In a robot arm's joint drive, this piece takes the torque of the last planetary stage and passes it to the driven link.

Datum: rear face of the output bearing's inner ring; z forward, in mm.

- Inner ring: bore 30, from z 0 to 5, to be clamped between this piece and the link.
- The link has a 30 bore from z 5 to 7.
- Three planets, 8 wide, run from z −1.5 backward on 4 mm pins at radius 11.4. The pins go on into the link as its dowels.
- Three M4 screws from the link, on a 21 circle, midway between the pins.
- The rotor's front bearing, 11 outside and 5 wide, lies from z −1 to 4 and must slide 0.2.
- A 2 mm encoder spindle on the axis is fixed here.
- Clear diameter behind the bearing: 35.
- Torque 12 N m at the peak.
- 3,000 a year.

Each planet pin carries 12 / (3 × 0.0114) = 351 N, little enough for aluminium to hold a pressed pin. I turn the disc from 7075 and drill it, 7.9 mm thick overall.

A 33 mm shoulder, 1 mm thick, stands behind the bearing's ring. The nose ends at z 6.9, a tenth short of the link's floor, so the screws clamp the ring and not the nose. It is a slip fit in the link, while the ring's seat is a light press.

The pin holes go right through and are reamed 0.02 under size. One pin thus serves as planet axle and as dowel, and the three M4 threads only have to clamp.

From behind, an 11 mm pocket 5.2 mm deep lets the rotor's bearing float its 0.2. A relief in front of it clears the inner ring, and 2.4 mm of web remains to hold the spindle in a 2.03 mm hole, where it is bonded.

CAD program (CadQuery, mm):

```python
"""Small carrier. The output: it carries the planet pins, the front rotor bearing and the encoder's spindle. Its nose slips into the link.
z = 0 is the front face of the drive's housing, 3 mm in front of the brief's datum: the rear face of the bearing's inner ring lies at z = -3 here."""

import cadquery as cq

LEAD_IN = 0.4
TIGHT = 0.02  # seats of pressed pins and pivot bearings are reamed or bored so much under
JOURNAL = 0.005  # k5: journals stand so much over their bearings' bores, and slim bearings' seats so much under
EASY = 0.03  # E7: holes that a pin slides into are reamed so much over
NIP = 0.1  # housing and carrier stand back so far, so that the links' screws clamp the output bearing's rings
FLOAT = 0.2  # end play of the front rotor bearing
SLIP = 0.04  # spigots and pins, off the shaft
GAP = 0.5  # between faces that turn against each other
BEARINGS = {"685": (5, 6.9, 11, 5)}  # bore, inner ring, outside, width

sun = 24  # teeth
pin = 4  # the planets' pins; those of the output stage run on through the carrier as its dowels
planets = 3
module = 0.4
ring = 90  # teeth of the one ring gear in which all stages run
roller = (30, 41, 5)  # crossed roller bearing: bore, outside, width
proud = 2  # that bearing stands out of the housing, as the pilot for the link
lip = 1  # the carrier's shoulder behind that bearing
output_screws = ((60, 180, 300), 21, 4, 3)  # angles, circle, thread, grip

PILOT = 2
SPINDLE = 2  # it brings the output's angle to the board

orbit = module * (ring + sun) / 4
nose = proud + PILOT
roller_back = proud - roller[2]
carrier_back = roller_back - lip

# The front rotor bearing slides in its carrier
_, inner_ring, outside, width = BEARINGS["685"]
floor = carrier_back + width
mouth = 0.3  # chamfer

seat, pilot, front = (roller[0] + JOURNAL) / 2, (roller[0] - SLIP) / 2, nose - NIP

profile = [
    (0, front),
    (pilot - LEAD_IN, front),
    (pilot, front - LEAD_IN),
    (pilot, proud),
    (seat, proud - GAP),
    (seat, roller_back),
    (seat + 1.5, roller_back),
    (seat + 1.5, carrier_back),
    # the bearing's seat, from its mouth to the axis
    (outside / 2 + mouth, carrier_back),
    (outside / 2, carrier_back + mouth),
    (outside / 2, floor + FLOAT),
    (inner_ring / 2 + 1, floor + FLOAT),
    (inner_ring / 2 + 1, floor + GAP),
    (0, floor + GAP),
]

result = (
    cq.Workplane("XZ")
    .polyline(profile)
    .close()
    .revolve(360, (0, 0, 0), (0, 1, 0))
    .copyWorkplane(cq.Workplane("XY", origin=(0, 0, front)))
    .pushPoints([(0, 0)])
    .hole(SPINDLE + EASY)
    .polarArray(orbit, 0, 360, planets)
    .hole(pin - TIGHT)
    .polarArray(output_screws[1] / 2, output_screws[0][0], 360, len(output_screws[0]))
    .hole(output_screws[2])
)
```
